Outer shell of a cable plug on a servo motor. It closes over a socket, holds the contact block and takes the cable's pull. Origin: the socket's seat on the motor; Z outward, cable toward -Y.

- Socket: top at Z 2.7, 21 x 11 mm, with a gasket 12.6 x 8.4 mm and a shroud 9.8 mm wide, Y -2.55 to 2.55, up to Z 6.8.
- M2 screws at (±8.3, ±3.3).
- Contact block: enters from below, then slides rearward. It fills Z 7 to 10.4, with its rear near Y 2.7. A tongue 3.2 mm wide, Z 7 to 8.1, reaches Y 3.25.
- Cable: 6.4 mm, axis at Z 7.7, pulled with 50 N.
- Gland: nut M11 x 0.75; rubber bush 8.2 mm outside and 2.4 mm long; the collet behind it has an 8.1 mm ring.
- Nothing above Z 20.
- IP65, about 90 °C.
- 50,000 a year.

Sealing is easiest if the shell has no joint, so it is moulded complete in PA6-GF30 V0 and open only below and at the cable. A slide forms the cable's way, and its threaded ring unscrews from the M11 spout.

The hollow is 10 mm wide inside a 12.4 mm body, which leaves 1.2 mm side walls; they thin to about 0.6 mm where the body narrows toward the cable. Its mouth flares by 0.3 mm to find the socket's shroud. The roof ends at 14.8 mm. Toward the rear its inner face slopes down to 10.4 mm, on to the contact block, so the pins cannot push the contacts out.

A pocket in the rear wall takes the block's tongue. When the plug is drawn off, the tongue carries the pull.

The base flange is 21.2 x 11.2 mm and 2.7 mm thick, with four 2.3 mm screw holes. It presses evenly on the gasket.

The spout is 3.8 mm long with an 8.2 mm bore. The bore stops at a shoulder round a 7 mm cable hole, so the bush is shut in when the nut is tightened.

The part in build123d (millimetres):

```python
"""Encoder plug shell."""

from math import radians, tan
from types import SimpleNamespace
from build123d import *

GLAND_Z = 7.7
SPOUT_D = 11
SPOUT_L = 3.8
SPOUT_BORE = 8.2
CABLE_WAY = 7
BUSH_Z = 0.8
MOULD_DRAFT = 1
SCREW_HOLE = 2.3
NAME_FIELD = (8.4, 1.8, 0.3)
MOUTH = 0.3
INSERT_PLAY = 0.05
CATCH = (3.2, 0.6, 1.1)
SIGNAL_BASE = (21, 11, 2.7)
SIGNAL_BASE_R = 2
SIGNAL_SCREWS = (16.6, 6.6)
SIGNAL_FLANGE_TOP = 5.4
SIGNAL_SHELL_W, SIGNAL_SHELL_H, SIGNAL_WALL, SIGNAL_NECK_W, SIGNAL_NECK_Y = 12.4, 14.8, 1.2, 11.2, -5.7
SIGNAL_WAIST_Y, SIGNAL_REAR_Y, SIGNAL_CORNER, SIDE_WINDOW = (-2.4, -0.6), 4.6, 1.2, (1.6, 3.4, 1.1)
SIGNAL_WAYS = 5
SIGNAL_PITCH = 1.5
SIGNAL_ROW_Y = 0.5
UP = (Align.CENTER, Align.CENTER, Align.MIN)
DOWN = (Align.CENTER, Align.CENTER, Align.MAX)


def slope(angle):
    return tan(radians(angle))


def grid(across, along, x=0, y=0):
    return [(x + i * across / 2, y + j * along / 2) for i in (-1, 1) for j in (-1, 1)]


def row(ways, pitch, y):
    return [((k - (ways - 1) / 2) * pitch, y) for k in range(ways)]


SIGNAL_MATE = SimpleNamespace(contacts=row(SIGNAL_WAYS, SIGNAL_PITCH, SIGNAL_ROW_Y), row_y=SIGNAL_ROW_Y, pin=0.5, barrel=0.9, room=(10, -3, 2.8), nose=(7.9, 2.2), key=(1.9, -1.6),
                              floor=SIGNAL_BASE[2], nose_z=2.9, pin_top=5.6, shroud=6.8, head_z=7, key_top=7.8, core_z=9.2, top=10.4, ceiling=SIGNAL_SHELL_H - SIGNAL_WALL)


def spout(neck_y, floor):
    """The gland's spout before the neck, with a moulded M11 x 0.75 thread."""
    with BuildPart() as part:
        with BuildSketch(Plane.XZ.offset(SPOUT_L - neck_y)):
            with Locations((0, GLAND_Z)):
                Circle(SPOUT_D / 2)
        extrude(amount=-SPOUT_L)
        with BuildSketch(Plane.XZ.offset(-neck_y)):  # its root in the neck
            with Locations((0, GLAND_Z)):
                Circle(SPOUT_D / 2)
            with Locations((0, floor)):
                Rectangle(SPOUT_D, SPOUT_D, align=(Align.CENTER, Align.MAX), mode=Mode.SUBTRACT)
        extrude(amount=-0.5)
    return part.part


def cable_way(neck_y, inside_y):
    """The seat of the rubber bush, and the cable's way through the neck."""
    with BuildPart() as way:
        with BuildSketch(Plane.XZ.offset(SPOUT_L - neck_y)):
            with Locations((0, GLAND_Z)):
                Circle(SPOUT_BORE / 2)
        extrude(amount=BUSH_Z - SPOUT_L, taper=MOULD_DRAFT)
        with BuildSketch(Plane.XZ.offset(BUSH_Z - neck_y)):
            with Locations((0, GLAND_Z)):
                Circle(CABLE_WAY / 2)
        extrude(amount=neck_y - BUSH_Z - inside_y, taper=MOULD_DRAFT)
    return way.part


def shell_room(mate):
    """The inside of a plug's shell, with a lead-in for the socket's shroud. At the rear its ceiling comes down on the insert and its contacts."""
    wide, front, rear = mate.room
    with BuildPart() as room:
        for z, grow in ((mate.floor, MOUTH), (mate.floor + 2 * MOUTH, 0), (mate.ceiling, 0)):
            grow -= (z - mate.floor) * slope(MOULD_DRAFT)
            with BuildSketch(Plane.XY.offset(z)):
                with Locations((0, (front + rear) / 2)):
                    RectangleRounded(wide + 2 * grow, rear - front + 2 * grow, 0.9 + grow)
        loft(ruled=True)
        with BuildSketch(Plane.YZ):
            Polygon((mate.row_y, mate.top), (rear, mate.top), (rear, mate.ceiling), (mate.row_y - 0.7 * (mate.ceiling - mate.top), mate.ceiling), align=None)
        extrude(amount=wide, both=True, mode=Mode.SUBTRACT)
    return room.part


def catch(mate, play=0):
    """The tongue on the back of a plug's insert; with play, its pocket in the shell's rear wall.

    The insert goes up into the shell and is pushed back until the tongue is home. In the socket it cannot move forward, so the tongue takes the pull of unplugging.
    """
    wide, deep, high = CATCH
    with BuildPart() as tongue:
        with Locations((0, mate.room[2] - 0.5, mate.head_z)):
            Box(wide + 2 * play, deep + 0.35 + play, high + play, align=(Align.CENTER, Align.MIN, Align.MIN))
    return tongue.part


floor = SIGNAL_BASE[2]
with BuildPart() as shell:
    with BuildSketch(Plane.XY.offset(floor)) as plan:
        half, neck = SIGNAL_SHELL_W / 2, SIGNAL_NECK_W / 2
        side = [(neck, SIGNAL_NECK_Y), (neck, SIGNAL_WAIST_Y[0]), (half, SIGNAL_WAIST_Y[1]), (half, SIGNAL_REAR_Y - SIGNAL_CORNER), (half - SIGNAL_CORNER, SIGNAL_REAR_Y)]
        Polygon(*side, *[(-x, y) for x, y in side[::-1]], align=None)
        fillet(plan.vertices().filter_by(lambda v: v.Y > 0), 1.5)
    extrude(amount=SIGNAL_SHELL_H - floor, taper=MOULD_DRAFT)
    fillet(shell.edges().group_by(Axis.Z)[-1], 0.5)
    with BuildSketch(Plane.XY.offset(floor)):
        RectangleRounded(SIGNAL_BASE[0] + 0.2, SIGNAL_BASE[1] + 0.2, SIGNAL_BASE_R)
    extrude(amount=SIGNAL_FLANGE_TOP - floor, taper=MOULD_DRAFT)
    add(spout(SIGNAL_NECK_Y, floor))
    add(catch(SIGNAL_MATE, INSERT_PLAY), mode=Mode.SUBTRACT)
    add(shell_room(SIGNAL_MATE), mode=Mode.SUBTRACT)
    add(cable_way(SIGNAL_NECK_Y, -1.5), mode=Mode.SUBTRACT)
    with Locations(*grid(*SIGNAL_SCREWS)):
        Hole(SCREW_HOLE / 2)
    with Locations(*[(side * SIGNAL_BASE[0] / 2, 0, floor) for side in (-1, 1)]):
        Box(*SIDE_WINDOW, align=UP, mode=Mode.SUBTRACT)
    with Locations((0, SIGNAL_NECK_Y + 2.2, SIGNAL_SHELL_H)):  # name field
        Box(*NAME_FIELD, align=DOWN, mode=Mode.SUBTRACT)

result = shell.part
```
